- The moulded body of a six-armed drone has a slot in its wall for each arm. This part joins the wall's top across all six slots.
- Datum: body centre, with x along one arm; heights from the post tops.
- Twelve posts with pilots for 4.2 mm screws: (±147.8, ±40.4), (±110.8, ±107.1), (±40.7, ±148.7).
- Six round bosses, 8.5 mm across, rise through this level at radius 152, one on each arm's axis, 60° apart.
- Under the ring, the arms' clamps reach to 1 mm below the post tops. In each slot a lip of the clamp closes the wall and rises to 3 mm above the post tops; its flat inner face is 159.5 mm from the centre.
- The wall's inner face lies 5 mm outside the posts' centres.
- A plate 56 × 236 mm must pass down through the middle afterwards.
- Load: each arm brings 59 N m at full thrust, a radial push of about 1.1 kN at this height.
- Damp air; 3,000 a year.

Six equal pushes of 1.1 kN, 60° apart, put about 1.1 kN of compression into the ring between the arms. A flat ring in one piece carries this without joints. I use 2 mm aluminium 5052-H32, laser cut, since the outline is irregular but flat, and anodise it.

The outside follows the body's wall, 0.8 mm inside its nominal inner face, so the ring is as wide as the room allows. At the slots its edge is 163 − 3.8 = 159.2 mm from the centre, which leaves 0.3 mm to the clamps' lips. The bore is 256 mm, which passes the 236 mm plate with at least 6 mm to spare, even if its corners are square. The narrowest section, between two arms, is 20.3 × 2 mm: 1,100 / 40.6 = 27 MPa, before bending.

The twelve screw holes are 4.4 mm, close on the 4.2 mm screws, so little slip is possible. The bosses pass through 9.8 mm holes and touch nothing.

The model, in build123d:

```python
"""Tie ring."""

import math
from build123d import *

WALL = 3
FACE_R = 163
FACE_HALVES = (31, 36, 35)  # half widths of the socket faces: nose side, flank side, side arms
WAIST = (138, 64)
TIE_T = 2
TIE_BORE = 256
TIE_POST = (14, 8)
CANOPY_R = 152
Z = [0, 0, 1]


def sin(degrees):
    return math.sin(math.radians(degrees))


def cos(degrees):
    return math.cos(math.radians(degrees))


def swung(x, y, degrees):
    return (x * cos(degrees) - y * sin(degrees), x * sin(degrees) + y * cos(degrees))


def facing(origin, z, x=None):
    return Plane(origin, x_dir=x, z_dir=z).location


def inset(points, by):
    """An anticlockwise outline with each side moved inward."""
    moved = []
    for k, point in enumerate(points):
        a, b = (Vector(point) - Vector(points[k - 1])).normalized(), (Vector(points[(k + 1) % len(points)]) - Vector(point)).normalized()
        step = by / (1 + a.dot(b))
        moved.append((point[0] - (a.Y + b.Y) * step, point[1] + (a.X + b.X) * step))
    return moved


QUARTER = [(FACE_R, FACE_HALVES[2]), WAIST, swung(FACE_R, -FACE_HALVES[1], 60), swung(FACE_R, FACE_HALVES[0], 60)]
HALF = QUARTER + [(-x, y) for x, y in QUARTER[::-1]]
BODY_OUTLINE = HALF + [(-x, -y) for x, y in HALF]


def beside_socket(corner, side):
    """Inside the wall that runs on (1) or back (-1) from this corner of a socket face, with x away from that wall."""
    here = Vector(BODY_OUTLINE[corner])
    along = (Vector(BODY_OUTLINE[corner + side]) - here).normalized()
    inward = Vector(0, 0, side).cross(along)
    return facing(here + along * TIE_POST[0] + inward * TIE_POST[1], Z, inward)


TIE_POSTS = [Rot(0, 0, angle) * beside_socket(*wall) for angle in (0, 180) for wall in ((0, 1), (2, -1), (3, 1), (4, -1), (5, 1), (7, -1))]

with BuildPart() as tie:
    with BuildSketch() as outline:
        Polygon(*inset(BODY_OUTLINE, WALL + 0.8), align=None)
        fillet(outline.vertices(), 4)
        Circle(TIE_BORE / 2, mode=Mode.SUBTRACT)
        with Locations(*TIE_POSTS):
            Circle(2.2, mode=Mode.SUBTRACT)
        with PolarLocations(CANOPY_R, 6):
            Circle(4.9, mode=Mode.SUBTRACT)
    extrude(amount=TIE_T)

result = tie.part
```
